Each of a carrier's two masts must lift off for transport and return to the same heading. Design the foot that is fixed to the mast; four a year. Datum is the mast's axis, with +y toward its main rail. The mast is a 45 x 45 x 3 steel tube. A 45 mm square rail stands against it on +y, and on one mast also on both x sides, all starting 15 mm above your top face. The seat below has M8 threads at x = ±37, y = 59.5 and -44.5. It has 6 mm dowels at x = 0 and the same two y values, standing 7 mm proud of your underside. On the mast's axis a 20 mm hole leads down through the seat into an open tube. Screws go in from above. The mast's load tips it by 250 N·m toward +y, or 225 N·m toward -y. Rain that gets into the tube has to run out.

A welded plate suits this: S235, 8 mm, laser cut to 100 x 130 mm with 10 mm corners. It is set 7.5 mm toward the rail, like the screw pattern, so every hole has the same edge round it.

Tipping toward -y is the harder case for the plate. At worst it pivots under the tube's wall at -22.5, 82 mm from the far screws, which pull 225 / 0.082 = 2.74 kN between them. They act 37 mm from the tube's face, so the plate bends at 2740 × 37 / (100 × 8² / 6) = 95 MPa. A 5 mm plate would see 243, past its yield point.

The four screw holes are 9 mm, loose enough to leave the locating to the dowels. Those holes are reamed to 6.05 mm after welding, in a jig, since weld heat would move them. Over 104 mm that play turns the mast by 0.03° at most either way from true, so two fittings can differ by up to 0.055°. A 20 mm hole in the middle drains the tube.

CAD program (CadQuery, mm):

```python
"""Mast flange."""

import cadquery as cq

SIDES = (-1, 1)
CLEAR = {3: 3.4, 4: 4.5, 5: 5.5, 6: 6.6, 8: 9, 20: 21}  # clearance holes, ISO 273
DOWEL_PLAY = 0.05
flange_size = (100, 130)
flange_t = 8
flange_shift = 7.5
flange_holes = (74, 104)
flange_vent = 20
flange_dowel = (6, 18)


def flange_dowels():
    return [(0, flange_shift + side * flange_holes[1] / 2) for side in SIDES]


thickness = flange_t
bolt_hole = CLEAR[8]
dowel_hole = flange_dowel[0] + DOWEL_PLAY

flange = (
    cq.Workplane("XY")
    .center(0, flange_shift)
    .rect(*flange_size)
    .extrude(thickness)
    .edges("|Z")
    .fillet(10)
)
flange = (
    flange.faces(">Z")
    .workplane(origin=(0, 0, thickness))
    .hole(flange_vent)
    .faces(">Z")
    .workplane(origin=(0, flange_shift, thickness))
    .rarray(*flange_holes, 2, 2)
    .hole(bolt_hole)
    .faces(">Z")
    .workplane(origin=(0, 0, thickness))
    .pushPoints(flange_dowels())
    .hole(dowel_hole)
)

result = flange
```
